Design the rear cover of a servo motor that works inside a closed housing. It protects the brake and encoder and carries their electrical socket. Lengths run from the motor's rear face, along its axis.
- Motor: 84 across, with a centring rim 59.9 across and 2 high.
- Four M3 x 20 screws on a 77 circle, the first at 22.5°, go on through 8 mm of end shield into the motor.
- Inside: brake 54 across to 24, encoder 37 across to 35, a screw head to 40.
- Socket: M12, facing outward at 225°, centred at 33. Flange 20 square, four M2.5 screws at 14 x 14, body 12 across. It needs a flat seat, 33 from the axis.
- Room: 84 across, 60 long.
- The cover comes off after the socket is unscrewed.

Yearly need: 1,200.

Everything but the socket's seat is round, so the hood is turned from a 6061-T6 slug, and one flat is milled on it.

The 60 bore centres on the motor's 59.9 rim and clears the 54 brake. The body is 70 across: an M3 head on the 77 circle reaches in to a radius of 35.75, so it just passes the 35 wall. A 3 mm flange, 84 across, takes the four screws. Inside length is 43, which leaves 3 mm over the highest screw head, and the end is 3 mm thick.

The flat lies 33 from the axis, so it leaves 3 mm of wall at its middle. At the M2.5 screws, 7 mm to the side, the round bore falls away and gives 3.8 mm of thread. The flat is 23 long, enough for the 20 mm flange, and the socket's hole is 12.5.

CAD program (build123d, mm):

```python
"""Encoder hood. Covers brake and encoder; z = 0 lies on the end shield."""

import math
from build123d import *

MOTOR_D = 84
SHIELD_PCD = 77
HOOD_D, HOOD_BORE, HOOD_LENGTH, HOOD_T = 70, 60, 46, 3
SIGNAL_SOCKET = (225, 33, 33)
SOCKET_FLAT = 23
SOCKET_HOLE = 12.5
SOCKET_PITCH = 14
ON_FLOOR = (Align.CENTER, Align.CENTER, Align.MIN)
sin, cos, tan = (lambda a, f=f: f(math.radians(a)) for f in (math.sin, math.cos, math.tan))


def turned(point, angle):
    return point[0] * cos(angle) - point[1] * sin(angle), point[0] * sin(angle) + point[1] * cos(angle)


def bolt_circle(d, count, start=0):
    return [turned((d / 2, 0), start + 360 * k / count) for k in range(count)]


def corners_of(size, at=(0, 0)):
    return [(at[0] + x * size[0] / 2, at[1] + y * size[1] / 2) for x, y in ((-1, -1), (1, -1), (1, 1), (-1, 1))]


def barrel(d, z0, z1, at=((0, 0),), on=Location(), mode=Mode.ADD):
    """A cylinder from z0 to z1 at each point."""
    with Locations(*[on * Pos(x, y, min(z0, z1)) for x, y in at]):
        Cylinder(d / 2, abs(z1 - z0), align=ON_FLOOR, mode=mode)


def bore(d, z0, z1, at=((0, 0),), on=Location()):
    barrel(d, z0, z1, at, on, Mode.SUBTRACT)


def block(x0, x1, y0, y1, z0, z1, on=Location(), mode=Mode.ADD):
    with Locations(on * Pos((x0 + x1) / 2, (y0 + y1) / 2, (z0 + z1) / 2)):
        Box(abs(x1 - x0), abs(y1 - y0), abs(z1 - z0), mode=mode)


CLEARANCE = {2.5: 2.9, 3: 3.4, 4: 4.5, 5: 5.5, 6: 6.6}


def rims(builder, *places):
    """The circular edges about z, each given as (diameter, z)."""
    circles = [e for e in builder.edges().filter_by(GeomType.CIRCLE) if math.hypot(e.arc_center.X, e.arc_center.Y) < 0.001]
    return [e for e in circles for d, z in places if abs(2 * e.radius - d) < 0.001 and abs(e.arc_center.Z - z) < 0.001]


def radial(angle, r, z):
    """A frame on the side of a round piece, with its z pointing outward."""
    return Rot(0, 0, angle) * Pos(r, 0, z) * Rot(0, 90, 0)


SHIELD_SCREWS = bolt_circle(SHIELD_PCD, 4, 22.5)
SOCKET_SCREWS = corners_of((SOCKET_PITCH, SOCKET_PITCH))


def socket_seat(on):
    """The flat on a round wall for a socket's flange, with its hole and its four threads."""
    block(-SOCKET_FLAT / 2, SOCKET_FLAT / 2, -SOCKET_FLAT, SOCKET_FLAT, 0, 5, on, Mode.SUBTRACT)
    bore(SOCKET_HOLE, -8, 0, on=on)
    bore(2.5, -8, 0, SOCKET_SCREWS, on)


with BuildPart() as hood:
    barrel(MOTOR_D, 0, HOOD_T)
    barrel(HOOD_D, 0, HOOD_LENGTH)
    bore(HOOD_BORE, 0, HOOD_LENGTH - HOOD_T)
    chamfer(rims(hood, (HOOD_D, HOOD_LENGTH), (HOOD_BORE, 0)), 0.5)
    bore(CLEARANCE[3], 0, HOOD_T, SHIELD_SCREWS)
    socket_seat(radial(*SIGNAL_SOCKET))

result = hood.part
```
